This piece lifts one edge of a circuit board off its conveyor belt and presses it against a fixed lip. We need 400 a year.

Datum: the inner face of the conveyor rail, level with the belt's top, at the middle of the clamping zone. Four fixed bushes guide the piece, 100 mm to either side, 24 and 44 mm down. Their necks are 6 mm in diameter. Between collar and screw head they leave a gap from 3.6 to 5.0 mm off the rail. A plate 430 mm long pushes from below; its top rises from 65 to 55 mm below the datum. The lip's underside is 4 mm above it. At rest the piece must stay below the belt's top.

The plate brings up to 95 N, and a short board may bear on only 35 mm at one end. Very thin boards must be gripped too.

The gap on the bushes is 1.4 mm, so the strip is 1.2 mm thick and has 0.2 mm of play. Powder coating would eat most of that; stainless 304 stays bare. It is laser cut flat and deburred, since a burr would eat into the play and mark the boards; it needs no other step.

With the plate up at -55, a height of 59 mm brings the top edge to +4, level with the lip, so even the thinnest board is gripped. At rest the strip hangs on its bushes with the top 5.5 mm under the belt. The four slots are 6.3 x 16.1 mm, which gives 10.1 mm of travel on 6 mm necks. It is as long as the plate, 430 mm.

Three windows of 70 x 22 mm take off 43 g. The last one leaves 25 mm of metal at each end. As a column that buckles at π² x 193,000 x 3.6 / 59² = 1,970 N, far above 95 N.

The model, in build123d:

```python
"""Clamp strip, at rest. x (along the rail) and z (up) count from the datum; y = 0 is the strip's face toward the rail, 3.7 off the datum."""

from build123d import *

CUT = Mode.SUBTRACT


def both(half, about=0):
    return (about - half, about + half)


def row(count, pitch, about=0):
    return [about + (k - (count - 1) / 2) * pitch for k in range(count)]


def grid(first, second):
    return [(a, b) for a in first for b in second]


def around(centres, pattern):
    return [(a + u, b + v) for a, b in centres for u, v in pattern]


STRIP, STRIP_TOP, STRIP_BUSHES, STROKE = (430, 1.2, 59), -5.5, grid(both(100), (-24, -44)), 10  # two rows of bushes keep the thin strip upright
STRIP_BUSH = ((10, 3.6), (6, STRIP[1] + 0.2))


def rounded(width, height, radius, centres=((0, 0),)):
    with BuildSketch(mode=Mode.PRIVATE) as sketch:
        with Locations(*centres):
            if 2 * radius < min(width, height):
                RectangleRounded(width, height, radius)
            else:
                SlotOverall(max(width, height), min(width, height), rotation=90 * (height > width))
    return sketch.sketch


def prism(sketch, axis, span, mode=Mode.ADD):
    """Extrudes a sketch over span along "x" (drawn in y, z), "y" (in x, z) or "z" (in x, y)."""
    plane = {"x": Plane.YZ.offset(min(span)), "y": Plane.XZ.offset(-max(span)), "z": Plane.XY.offset(min(span))}[axis]
    extrude(plane * sketch, amount=abs(span[1] - span[0]), dir=plane.z_dir, mode=mode)


def make_clamp_strip():
    (length, t, height), neck = STRIP, STRIP_BUSH[1][0]
    with BuildPart() as strip:
        prism(rounded(length, height, 2, [(0, STRIP_TOP - height / 2)]), "y", (0, t))
        prism(rounded(neck + 0.3, neck + STROKE + 0.1, neck, around(STRIP_BUSHES, [(0, -STROKE / 2)])), "y", (0, t), CUT)
        prism(rounded(70, 22, 6, grid(row(3, 155), [STRIP_TOP - height / 2])), "y", (0, t), CUT)
    return strip.part


result = make_clamp_strip(*())
```
